Inside a thin steel cup, this ring spreads the load of the screws that hold the cup's boss to a reducer's output. Heights run from the cup's floor toward its mouth.

- Cup floor: flat to 32 mm diameter, with a central recess 21 mm across and 1 mm deep. Beyond the boss the floor is a diaphragm that flexes all the time.
- Thirteen equal places on a 26.5 mm circle: a 3 mm pin at 0° reaching 1.8 mm past the floor, then twelve M3 screws with 5.5 mm heads, 3.8 kN each.
- An 18 mm hub turns through the centre; its 20 mm collar begins at 3.8 mm.
- Works in grease; 1,500 a year.

Screw heads alone would press on a boss only 2 mm thick, in twelve spots. A 3 mm ring of C45 spreads that force and still stands 0.8 mm clear of the turning collar.

It is turned and parted from bar, drilled and tumbled. The outside matches the boss at 32 mm. Its rim toward the cup is rounded by 1 mm, so the flexing diaphragm meets no sharp edge.

A 20.96 mm spigot, 0.9 mm high, centres the ring in the recess and stops 0.1 mm short of its bottom, so the ring clamps on its flat face. The 19 mm bore leaves 0.5 mm around the hub. The screw holes are 3.2 mm, and the pin's is 3.1 mm with a countersunk mouth.

The model, in CadQuery:

```python
"""Clamp ring. Its rim is round where the diaphragm flexes over it.

Heights here run against the brief's: from the face under the screw heads, at 0, up to the cup's floor, at CLAMP_T.
"""

import math
import cadquery as cq

BREAK = 0.3
SLIDE_PLAY = 0.04
GAP = 0.1  # between faces that must not bear
M3_CLOSE = 3.2
COUNTERSINK = 0.3  # a side, at the mouth of the pin's hole
DOWEL_SLIP = 3.1
BOSS_D = 32
BOSS_BORE = 19
BOSS_PILOT_D = 21
BOSS_RECESS = 1
BOSS_CIRCLE = 26.5
BOSS_PLACES = 13
CLAMP_T, CLAMP_EDGE = 3, 1
CLAMP_H = CLAMP_T + BOSS_RECESS - GAP


def on_circle(diameter, count, start=0):
    """Evenly spaced places (x, y), the first at the angle start."""
    angles = [math.radians(start + 360 * k / count) for k in range(count)]
    return [(diameter / 2 * math.cos(a), diameter / 2 * math.sin(a)) for a in angles]


BOSS_DOWEL_AT = on_circle(BOSS_CIRCLE, 1)
BOSS_AT = on_circle(BOSS_CIRCLE, BOSS_PLACES)[1:]


spigot = BOSS_PILOT_D - SLIDE_PLAY
ring = (
    cq.Workplane("XZ")
    .moveTo(BOSS_BORE / 2 + BREAK, 0)
    .lineTo(BOSS_D / 2, 0)
    .lineTo(BOSS_D / 2, CLAMP_T - CLAMP_EDGE)
    .tangentArcPoint((-CLAMP_EDGE, CLAMP_EDGE), relative=True)
    .lineTo(spigot / 2, CLAMP_T)
    .lineTo(spigot / 2, CLAMP_H - BREAK)
    .lineTo(spigot / 2 - BREAK, CLAMP_H)
    .lineTo(BOSS_BORE / 2, CLAMP_H)
    .lineTo(BOSS_BORE / 2, BREAK)
    .close()
    .revolve(360, (0, 0, 0), (0, 1, 0))
)

result = (
    ring.copyWorkplane(cq.Workplane("XY", origin=(0, 0, CLAMP_T)))
    .pushPoints(BOSS_AT)
    .hole(M3_CLOSE)
    .pushPoints(BOSS_DOWEL_AT)
    .cskHole(DOWEL_SLIP, DOWEL_SLIP + 2 * COUNTERSINK, 90)
)
```
